A 315 g ball robot balances on two wheels and needs a rubbing point ahead of the axle and another behind it. Upright, both should hang clear of the floor; at about 10° of lean, one should touch and carry the robot along, over hard floors and thin mats, without marks.

Each point goes into a seat in the shell's flat underside, 24 mm from the axle line. The seat's face is 12.2 mm below the axle, and the wheels' radius is 18 mm. The seat is 5.8 mm across and 0.6 mm deep. From it a 3.8 mm hole runs up through a boss 3.6 mm long, with 1.8 mm of free height above. Assembly is by hand from below, and a worn one should be replaceable. Size it for the robot's full weight, 3.1 N. That's 40,000 pieces a year.

The lean sets the height. With a dome 1.9 mm below the seat, the lowest point is 14.1 mm under the axle and 24 mm from it. It clears the floor by 3.9 mm upright and touches at just under 10°.

The dome is 5.6 mm across and rounded, so it slides over mat edges instead of catching. Acetal is slippery, wears slowly and doesn't mark floors.

It snaps in without tools. The stem is 3.7 mm thick and split by a 1.2 mm slit into two legs, each with a barb that stands 0.3 mm wider than the hole and locks over the boss. The barbs' shoulders are 3.75 mm above the seat, 0.15 mm over the boss's top. Level with it, they would have no play: with 0.05 mm of moulding scatter on each part, some skids wouldn't latch. The tips stand 1.35 mm above the boss, within the 1.8 mm that is free. While the robot is upright, the skid can hang lower by its play, which leaves 3.75 mm of the 3.9 mm under it. For the barb's corners to pass the round hole, each leg bends by 0.36 mm over 3.75 mm, a strain of about 5%, which acetal takes for a few fittings. The barbs' square shoulders don't let go from below: to change a worn skid, unscrew the lower shell and pinch the legs together from inside. The stem's sides are flattened to 2.2 mm, so the part is moulded lying down, with slit and barbs in the line of draw and no slides. Weight goes straight from the dome's shoulder into the seat.

The part in CadQuery (millimetres):

```python
"""Skid. A low dome under z = 0, on a split stem whose barbs snap over the shell's boss."""

import math

import cadquery as cq

SKID_D = 5.6
SKID_STEM = 3.8
SKID_GRIP = 3.6  # length of the shell's boss
SKID_PLAY = 0.15  # between boss and barbs, so that they latch in spite of moulding scatter
SKID_H = 1.9

stem, shoulder = SKID_STEM / 2 - 0.05, SKID_GRIP + SKID_PLAY
tip = shoulder + 1.2

# the dome is level at its lowest point and meets the rim at z = -0.6
dome_h = SKID_H - 0.6
dome_r = ((SKID_D / 2) ** 2 + dome_h**2) / (2 * dome_h)
half = math.asin(SKID_D / 2 / dome_r) / 2
dome_mid = (dome_r * math.sin(half), -SKID_H + dome_r * (1 - math.cos(half)))

skid = (
    cq.Workplane("XZ")
    .polyline(
        [
            (0, -SKID_H),
            (0, tip),
            (stem - 0.25, tip),
            (stem + 0.35, shoulder + 0.2),
            (stem + 0.35, shoulder),
            (stem, shoulder),
            (stem, 0),
            (SKID_D / 2, 0),
            (SKID_D / 2, -0.6),
        ]
    )
    .threePointArc(dome_mid, (0, -SKID_H))
    .close()
    .revolve(360, (0, 0, 0), (0, 1, 0))
)

# split between the two barbs, and flats on both sides of the stem
split = cq.Workplane("XY").rect(1.2, 6).extrude(6)
flats = cq.Workplane("XY").pushPoints([(0, 2.05), (0, -2.05)]).rect(6, 1.9).extrude(6)

result = skid.cut(split).cut(flats)
```
